This is the removable left skin of a welding cart, 200 a year, and no screw may show from the side. Heights are from the ground, lengths from the cart's middle, widths from its centre plane. It hangs on three screws at width 243, height 1,053.5 and lengths -280, 0 and 280 (front negative), each with a 7 mm shoulder, 2 mm long, and an 11 mm head. Two more point down from the floor plate's underside at height 101.5, width 252 and lengths ±150, with the same diameters and 10 mm of shoulder. The welded frame holds these heights only to 3 mm. The front cover, which lifts off before the panel, has its inner face at -440.5, the rear locking lugs are at 442, and the push handle rises through the top rear corner behind 390. Separate pieces close the ends. A welding source up to 505 mm high, between lengths ±280, draws 350 m³/h through the panel. Keep it within width 340 and at least 80 mm off the ground.

Hidden fixing suggests a panel that hooks on and slides. I fold it from one sheet of 1.5 mm DC01: the outer wall at width 308, a ledge at the top, a lip behind it, a 35 mm bevel at the bottom and a tab under the floor.

The lip has three 12 mm holes, each running into a slot 7.4 mm wide. With the front cover off, the panel goes on over the screw heads, 14 mm too far forward, and slides back 14 mm. Two L-shaped slots in the tab take the lower screws in the same movement.

Only the lip carries weight. The tab has 4 mm of play up and down, so a frame that is 3 mm out can't lift the panel off its hangers.

The tab alone would let the lower screws show from the side, if one looks from low down or far off: their heads reach down to height 88.8, and the tab's underside is at 96. So a strip of the same sheet, 11 mm high and 376 mm long, stands on edge under the tab at width 260, 2.5 mm outside the heads. It ends at height 85. A frame 3 mm out can bring the heads down to 85.8, which the strip still hides, or the strip down to 82, which still clears the ground by more than 80 mm. The strip's edges are brushed like the panel's, and it is stitch-welded on its outer side, where no bead can touch the heads.

There are 462 vent slots, at most 7 mm high, with 358 cm² open. At 350 m³/h the air enters at 2.7 m/s. The blank is too big for a tumbler, so its edges are brushed by 0.2 mm before folding, and it is powder coated last.

CAD program (FreeCAD, mm):

```python
"""Left side panel."""

import math
import FreeCAD as App
import Part
from FreeCAD import Vector

SKIN = 1.5
EDGE_BREAK = 0.2  # brushed onto the cut edges of outer sheets that are too large for the tumbler
HALF_WIDTH, HALF_LENGTH = 308, 442
SILL, BEVEL = 96, 35
SHOULDER, SIDE_TOP = 1025, 1075
SIDE_TOP_FRONT, SIDE_TOP_REAR = -361, 388
CORE = 243  # half width of the body on which the panel hangs
DECK = 1170
VENT_MIDDLE, VENT_PITCH, VENT_COLUMNS, VENT_LENGTH, VENT_END_LENGTH = 347, 26.5, 22, 17, 11
VENT_ROWS = [(0, 7), (12, 7), (24, 6), (38, 6), (52, 5), (68, 5), (84, 4), (102, 4), (120, 3), (140, 3), (160, 3)]  # offset and height, mirrored
TUBE = 40
BEARER_HEIGHT = 80
PLATE_T = 15
SIDE_FLOAT = 4  # a side panel's foot and locks let it hang this much higher or lower, for the welded frame holds only 3
PLATE_Z = DECK - SKIN - PLATE_T
RAIL_Z = PLATE_Z - BEARER_HEIGHT - TUBE / 2
LIP_SCREWS, TAB_SCREWS, TAB_X = (-280, 0, 280), (-150, 150), 252
SIDE_SLIDE = 14
SIDE_SLOT = 7.4
SCREEN_X, SCREEN_HEIGHT = 260, 11  # the strip that hides the lower screws' heads, even if the frame brings them 3 lower


def outline(corners, z):
    """A face at height z from square corners (x, y) or (x, y, radius)."""
    points = [Vector(c[0], c[1], z) for c in corners]
    arcs = []
    for before, p, after, corner in zip(points[-1:] + points[:-1], points, points[1:] + points[:1], corners):
        radius = corner[2] if len(corner) > 2 else 0
        a = (before - p).normalize() * radius
        b = (after - p).normalize() * radius
        arcs.append((p + a, p + (a + b) * (1 - math.sqrt(0.5)), p + b))
    edges = []
    for arc, following, corner in zip(arcs, arcs[1:] + arcs[:1], corners):
        if len(corner) > 2:
            edges.append(Part.Arc(*arc).toShape())
        edges.append(Part.makeLine(arc[2], following[0]))
    return Part.Face(Part.Wire(edges))


def slots(shape, x, fields, depth, edge):
    """Cuts rectangles (y, z, length, height) from the plane at x inward, and breaks their mouths in that plane by edge."""
    tools = {(l, h): slot_tool(l, h, depth, edge) for l, h in {f[2:] for f in fields}}
    return shape.cut([tools[l, h].translated(Vector(x, y, z)) for y, z, l, h in fields])


def slot_tool(length, height, depth, edge):
    tool = Part.makeBox(depth + 2, length, height, Vector(-depth - 1, -length / 2, -height / 2))
    mouth = Part.makeBox(2, length + 4 * edge, height + 4 * edge, Vector(-2 * edge, -length / 2 - 2 * edge, -height / 2 - 2 * edge))
    inner = [e for e in mouth.Edges if abs(e.CenterOfMass.x + 2 * edge) < 1e-4]
    return tool.fuse(mouth.makeChamfer(3 * edge, inner))


def break_edges(shape, edge, where=lambda rim: True):
    """Breaks a sheet's cut edges on both faces; bend reliefs, and round holes, which screws and bushes fill, stay square."""
    rims = []
    for rim in shape.Edges:
        if rim.Length > 4 * SKIN and where(rim):
            middle = rim.valueAt((rim.FirstParameter + rim.LastParameter) / 2)
            normals = [f.normalAt(*f.Surface.parameter(middle)) for f in shape.ancestorsOfType(rim, Part.Face)]
            if len(normals) == 2 and abs(normals[0].dot(normals[1])) < 1e-3:
                rims.append(rim)
    return shape.makeChamfer(edge, rims)


def wall(points, depth):
    """A flat piece of sheet from the corners of its outer face and the vector through its thickness."""
    return Part.Face(Part.makePolygon(points + points[:1])).extrude(depth)


def bend(x, z, y0, y1, start, angle):
    """A bend of inside radius SKIN around the line at x, z; angles turn about +y, from +x."""
    centre, axis = Vector(x, y0, z), Vector(0, 1, 0)
    strip = Part.Face(Part.makePolygon([Vector(x + SKIN, y0, z), Vector(x + 2 * SKIN, y0, z), Vector(x + 2 * SKIN, y1, z),
                                        Vector(x + SKIN, y1, z), Vector(x + SKIN, y0, z)]))
    strip.rotate(centre, axis, start)
    return strip.revolve(centre, axis, angle)


def at_x(x, corners):
    return [Vector(x, y, z) for y, z in corners]


SIDE_FRONT = SKIN - HALF_LENGTH
VENTS = [((k - (VENT_COLUMNS - 1) / 2) * VENT_PITCH, VENT_MIDDLE + z, VENT_END_LENGTH if k in (0, VENT_COLUMNS - 1) else VENT_LENGTH, height)
         for rise, height in VENT_ROWS for z in {rise, -rise} for k in range(VENT_COLUMNS)]
SIDE_LOW = SILL + BEVEL


def folded_sheet():
    x, front, rear = HALF_WIDTH, SIDE_FRONT, HALF_LENGTH
    brow, nape = SIDE_TOP_FRONT, SIDE_TOP_REAR
    r = 2 * SKIN  # outside radius of the bends
    back = r * math.tan(math.radians(22.5))  # from the corner to the start of a 45 degree bend
    top = SIDE_TOP - r

    # side, which narrows above the shoulder
    part = r / (SIDE_TOP - SHOULDER)
    side = wall(at_x(x, [(front, SIDE_LOW + back), (rear, SIDE_LOW + back), (rear, SHOULDER),
                         (nape + (rear - nape) * part, top), (brow + (front - brow) * part, top), (front, SHOULDER)]),
                Vector(-SKIN, 0, 0))

    # top
    roof = Part.makeBox(x - CORE - 2 * r, nape - brow, SKIN, Vector(CORE + r, brow, SIDE_TOP - SKIN))
    roof_bend = bend(x - r, top, brow, nape, -90, 90)

    # lip
    lip_low = RAIL_Z - 14
    taper = 6 * r / (SIDE_TOP - lip_low)
    lip_front, lip_rear = brow + 2 + taper, nape - 2 - taper
    lip = wall(at_x(CORE, [(lip_front, top), (lip_rear, top), (nape - 8, lip_low), (brow + 8, lip_low)]), Vector(SKIN, 0, 0))
    lip_bend = bend(CORE + r, top, lip_front, lip_rear, 180, 90)

    # bevel, with reliefs beside the tab
    s = math.sqrt(0.5)
    high, relief = BEVEL / s - back, back + SKIN
    bevel = wall([Vector(x - BEVEL + d * s, y, SILL + d * s) for y, d in [
        (front, 0), (-190 - SKIN, 0), (-190 - SKIN, relief), (-190, relief), (-190, back),
        (190, back), (190, relief), (190 + SKIN, relief), (190 + SKIN, 0), (rear, 0), (rear, high), (front, high)]],
        Vector(-SKIN * s, 0, SKIN * s))
    bevel_bend = bend(x - r, SIDE_LOW + back, front, rear, 0, 45)

    # tab
    tab = Part.makeBox(x - BEVEL - back - (TAB_X - 12), 380, SKIN, Vector(TAB_X - 12, -190, SILL))
    tab_bend = bend(x - BEVEL - back, SILL + r, -190, 190, 45, 45)

    return side.multiFuse([roof_bend, roof, lip_bend, lip, bevel_bend, bevel, tab_bend, tab]).removeSplitter()


def keyhole(y):
    r, far = SIDE_SLOT / 2, y + SIDE_SLIDE
    neck = far - math.sqrt(6 ** 2 - r ** 2)
    a, b, c, d, head, end = at_x(CORE, [(y, RAIL_Z + r), (neck, RAIL_Z + r), (neck, RAIL_Z - r), (y, RAIL_Z - r),
                                        (far + 6, RAIL_Z), (y - r, RAIL_Z)])
    wire = Part.Wire([Part.makeLine(a, b), Part.Arc(b, head, c).toShape(), Part.makeLine(c, d), Part.Arc(d, end, a).toShape()])
    return Part.Face(wire).extrude(Vector(SKIN, 0, 0))


def foot_screen(edge):
    """A strip that is welded on edge under the tab, outside the lower screws' heads."""
    end, low = 188, SILL - SCREEN_HEIGHT
    return break_edges(Part.makeBox(SKIN, 2 * end, SCREEN_HEIGHT, Vector(SCREEN_X, -end, low)), edge)


def make_right_side_panel(edge=EDGE_BREAK):
    cuts = [keyhole(y) for y in LIP_SCREWS]  # keyholes in the lip
    for y in TAB_SCREWS:  # bayonet slots in the tab, which hold the foot sideways only
        r, turn, mouth = SIDE_SLOT / 2, y + SIDE_SLIDE, SIDE_SLOT / 2 + SIDE_FLOAT - 1
        slot = outline([(TAB_X + r, y - mouth, 3), (TAB_X + r, turn + mouth, 1), (TAB_X - 13, turn + mouth),
                        (TAB_X - 13, turn - mouth), (TAB_X - r, turn - mouth, 1), (TAB_X - r, y - mouth, 3)], SILL)
        cuts.append(slot.extrude(Vector(0, 0, SKIN)))
    part = folded_sheet().cut(cuts).removeSplitter().Solids[0]
    part = break_edges(part, edge, lambda rim: rim.CenterOfMass.z < SHOULDER or rim.Length > BEVEL)  # the lip's ends and keyholes are shut in
    part = part.fuse(foot_screen(edge)).removeSplitter()
    return slots(part, HALF_WIDTH, VENTS, SKIN, edge)


part = make_right_side_panel(EDGE_BREAK)

result = part.mirror(Vector(0, 0, 0), Vector(1, 0, 0))
Part.show(result)
```
